Each folding arm of a drone is held open by a sprung pin, and this part guides that pin and holds its spring. It mounts in an M12 x 1 thread through a 6 mm aluminium cheek. Measured outward from the cheek's outer face, the pin has a 6.9 mm collar from -6 to -2 mm, then a 4.5 mm shoulder up to 3 mm and a 3.9 mm stem; it must stop after 5 mm of outward travel. The spring is 6 mm across and 10 mm long as fitted, standing on the collar; a knob with a 10.5 mm bore slides outside and comes to rest 10 mm from the face. The arm's weight loads the pin sideways with about 60 N at rest, and several times that in a hard landing; make 480 a year, for outdoor use.

All the working surfaces are round and share one axis, so this is a turned part, in 6061. I start from 16 mm hexagon bar: the 3 mm thick flange keeps its flats for a spanner and needs no milling.

The flange seats on the cheek. Below it, after a short relief, the M12 x 1 thread reaches 6 mm deep, level with the cheek's inner face, so the collar's side load goes straight into the cheek.

A 7 mm bore from the threaded end guides the 6.9 mm collar and holds the spring. It stops 8 mm above the face. That floor backs the spring at its 10 mm length, and meets the pin's shoulder after 8 - 3 = 5 mm of travel. A 4 mm hole through the last 2 mm guides the stem.

Outside, a 10 mm barrel ends at 10 mm, where the knob rests. It leaves the knob 0.25 mm all round and keeps a 1.5 mm wall.

The model, in CadQuery:

```python
"""Lock housing."""

import math

import cadquery as cq

LEAD_IN = 0.5
LOCK_AF, LOCK_HEX, LOCK_NECK, LOCK_BORE_TO = 16, 3, 10, 8
LOCK_OUTSIDE = [(5.3, -6), (6, -5.3), (6, -1.6), (5.2, -1.6), (5.2, 0), (9.5, 0), (9.5, LOCK_HEX), (5, LOCK_HEX), (5, LOCK_NECK - 0.4), (4.6, LOCK_NECK)]
LOCK_BORE, LOCK_STEM = 7, 4


def solid_profile(outside):
    return [(0, outside[0][1]), *outside, (0, outside[-1][1])]


hexagon = (
    cq.Workplane("XY")
    .polygon(6, LOCK_AF / math.cos(math.pi / 6))
    .extrude(2 * LOCK_NECK, both=True)
)

housing = (
    cq.Workplane("XZ")
    .polyline(solid_profile(LOCK_OUTSIDE))
    .close()
    .revolve(360, (0, 0), (0, 1))
    .intersect(hexagon)
    .faces("<Z")
    .workplane(origin=(0, 0, 0))
    .hole(LOCK_BORE, LOCK_BORE_TO - LOCK_OUTSIDE[0][1])
)

# The chamfer at the mouth of a bore.
housing = housing.faces("<Z").edges(cq.selectors.RadiusNthSelector(0)).chamfer(LEAD_IN)

housing = housing.faces(">Z").workplane(origin=(0, 0, 0)).hole(LOCK_STEM)

result = housing
```
